Lead-acid batteries are charged inside the welded steel hull of a tracked carrier. This part is the rear wall of their bay.

Requirements:
- Keep charging gas and spilt water from the electrics behind it.
- Fill the hull's section: 432 mm wide inside, from 54 to 301.4 mm above the ground, with a 6 mm radius at the lower corners. The top plate closes it above.
- Let two steel cable tubes of 38 mm outside diameter through, 190 mm either side of the centreline and 172 mm above the ground. They are welded in gas-tight.
- Back up the hull's 4 mm side walls. A track frame's foot, 112 mm high and centred 172.5 mm above the ground, is bolted outside at this very section. With one side of the machine on one foot, it pushes in and pulls out with 3.5 kN at bolt rows 80 mm apart.
- Five are built a year.

The wall has to be closed, so it is a plain plate with no opening but the two tube holes. It is laser cut from 4 mm S235, the same steel and thickness as the walls it is welded to, which suits one welding setting all round. The lower corners are rounded by 6 mm to sit in the hull's bends.

The tube holes are 38.4 mm, so the tubes slide in with 0.4 mm of play that the weld closes. Each leaves 6.8 mm of plate beside the wall.

That narrow web lies level with the middle of the foot, between its bolt rows. Below the hole, 36 mm of plate still stands behind the foot: 3,500 N on 36 × 4 mm is 24 MPa. Thicker plate would add mass for nothing.

The model, in build123d:

```python
"""Bulkhead."""

from build123d import *

HEIGHT = 355
GASKET_GAP = 1.6


def grid(xs, ys):
    return [(x, y) for x in xs for y in ys]


def both(size, centre=0):
    return centre + size, centre - size


HULL_HALF = 220
HULL_T = 4
HULL_BEND = 6
RIM_H = 40
DECK_T = 8
LEDGE_Z = HEIGHT - DECK_T - GASKET_GAP - RIM_H
FLOOR_Z, WALL_TOP = 50, LEDGE_Z - HULL_T
INSIDE_HALF, INSIDE_Z = HULL_HALF - HULL_T, FLOOR_Z + HULL_T
DUCT_X = 190
DUCT_Z = 172
DUCT_D = 38
DUCT_PLAY = 0.4


def holes(places, d):
    """Round holes in the open sketch."""
    with Locations(*places):
        Circle(d / 2, mode=Mode.SUBTRACT)


with BuildPart() as plate:
    with BuildSketch() as outline:
        with Locations((0, (INSIDE_Z + WALL_TOP) / 2)):
            Rectangle(2 * INSIDE_HALF, WALL_TOP - INSIDE_Z)
        fillet(outline.vertices().group_by(Axis.Y)[0], HULL_BEND)
        holes(grid(both(DUCT_X), (DUCT_Z,)), DUCT_D + DUCT_PLAY)
    extrude(amount=HULL_T)

result = plate.part
```
